A linear slide's carriage runs beneath a fixed cover and reaches round it at both sides. The cover keeps falling chips off the screw and guides. Datum: inner face of the motor plate; z from the slide's underside.
- Motor plate: two 4 mm pins at (±57, 86.5), standing out 5.
- Far plate, from y 900: two M4 threads at x ±30, y 906, in a flat top at z 92; a lip at y 912 ends the space. The flat top ends at x ±44; from there the plate slopes to z 87 at x ±66.5, then falls more steeply to a ledge at z 74, which it meets at x ±68.5. Two notches 10 wide at x ±57, open above, go down to z 81.5.
- Carriage below: up to z 87 within x ±46, sloping down to z 75 at x ±55 and flat from there to its ribs.
- Ribs rise at x ±74. Payload plates pass across at z 105.
- It comes off from above with the payload removed, for access to the coupling.
- Indoors, no load but chips. Make 1,000 a year.

One constant section over 911 mm suits an extrusion in 6063-T6. Sawing and four drilled holes finish it before anodising.

The roof is 3 thick with its top at z 95, so it clears the carriage by 5 and the payload by 10. Sloping eaves shed chips. Skirts run down to z 77, which leaves 2 above the carriage's flat, and their outer faces at x 71.5 stay 2.5 from the ribs. The skirts also stiffen a cover that is held only at its ends.

Screws at the motor end would need a ledge on that plate. Instead two round bosses are part of the section, and their ports are drilled to 4.2 for the pins, 8 deep. The cover is pushed onto the pins, lowered at the far end and held by two screws. A seam of 0.5 at each end takes up length tolerances.

The model, in build123d:

```python
"""Cover. y runs from its motor end, which lies 0.5 from the motor plate's inner face; z is from the slide's underside."""

import math
from build123d import *

HEIGHT = 95
LENGTH = 930
PLATE = 15
BASE_LENGTH = LENGTH - 2 * PLATE
SHOULDER_R = 3
EDGE = 0.3  # broken edges, and the mouths of dowel holes
CLEAR = {4: 4.5, 5: 5.5, 6: 6.6, 8: 9}
PROFILE_R = 0.6  # corner radius of the dies
REBATE, COVER_SEAM = 12, 0.5  # it lies in a rebate of the end plate, with a seam at each end
COVER_LENGTH = BASE_LENGTH + REBATE - 2 * COVER_SEAM
COVER_WALL, EAVE_WALL, SKIRT_WALL = 3, 2, 2.5
GROOVE_X, GROOVE_DEPTH = 41, 1.2
LAND_X, LAND_DROP = 46.5, 0.6
EAVE_X, EAVE_Z = 69, 89.5
SKIRT_X, SKIRT_Z = 71.5, 77
ROOF_Z = HEIGHT - COVER_WALL
PIN_AT = (57, 86.5)  # two pins in the motor plate hold the cover's near end by its ports
PIN_PORT, PIN_SLIT, PIN_BOSS, PIN_NECK = 3.6, 1.8, 8, 4.4
PIN_HOLE, PIN_DEPTH = 4.2, 8
COVER_SCREW_X = 30
COVER_M = 4
DOWN = (Align.CENTER, Align.CENTER, Align.MAX)


def pair(*points):
    """Each point and its mirror image across the middle."""
    return [(side * p[0], *p[1:]) for p in points for side in (-1, 1)]


def both_halves(half):
    """A whole outline from its +x half."""
    return [*half, *[(-x, z) for x, z in reversed(half)]]


def front(y, points):
    """Places (x, z) on a face that looks toward the motor."""
    return [Location((x, y, z), (90, 0, 0)) for x, z in points]


def top(z, points):
    return [Location((x, y, z)) for x, y in points]


def plain(d, depth, lead_in=0):
    """The room of a plain hole below z = 0, with a chamfered mouth."""
    with BuildPart() as room:
        Cylinder(d / 2, depth, align=DOWN)
        if lead_in:
            Cone(d / 2, d / 2 + lead_in, lead_in, align=DOWN)
    return room.part


def corners(sketch, *points):
    """The sketch's corners at these points and at their mirror images."""
    return [v for v in sketch.vertices() if any(math.hypot(abs(v.X) - x, v.Y - y) < 0.01 for x, y in points)]


def cover_inside(gap=0):
    """The +x half of the cover's inside, from the skirt's foot to the roof."""
    return [(SKIRT_X - SKIRT_WALL - gap, SKIRT_Z), (EAVE_X - EAVE_WALL - gap, EAVE_Z - EAVE_WALL - gap), (LAND_X - 5 * gap, ROOF_Z)]


def cover_section():
    """Flat middle, a fine groove and a land on each side, sloping eaves, skirts, and two ports underneath."""
    root, land_z = (GROOVE_X + GROOVE_DEPTH, HEIGHT - GROOVE_DEPTH), HEIGHT - LAND_DROP
    foot, bend, roof = cover_inside()
    with BuildSketch() as section:
        Polygon(*both_halves([roof, bend, foot, (SKIRT_X, SKIRT_Z), (EAVE_X, EAVE_Z), (LAND_X, land_z),
                              (root[0] + GROOVE_DEPTH - LAND_DROP, land_z), root, (GROOVE_X, HEIGHT)]), align=None)
        fillet(corners(section, (EAVE_X, EAVE_Z)), SHOULDER_R)
        fillet(corners(section, foot, bend, (SKIRT_X, SKIRT_Z)), PROFILE_R)
        with Locations(*pair(PIN_AT)):
            Circle(PIN_BOSS / 2)
            Rectangle(PIN_BOSS, PIN_NECK, align=(Align.CENTER, Align.MIN))
            Circle(PIN_PORT / 2, mode=Mode.SUBTRACT)
            Rectangle(PIN_SLIT, PIN_BOSS, align=(Align.CENTER, Align.MAX), mode=Mode.SUBTRACT)
    return section.sketch


with BuildPart() as cover:
    with BuildSketch(Plane.XZ):
        add(cover_section())
    extrude(amount=-COVER_LENGTH)
    with Locations(*front(0, pair(PIN_AT))):
        add(plain(PIN_HOLE, PIN_DEPTH, EDGE), mode=Mode.SUBTRACT)
    with Locations(*top(HEIGHT, pair((COVER_SCREW_X, BASE_LENGTH + REBATE / 2 - COVER_SEAM)))):
        Hole(CLEAR[COVER_M] / 2)

result = cover.part
```
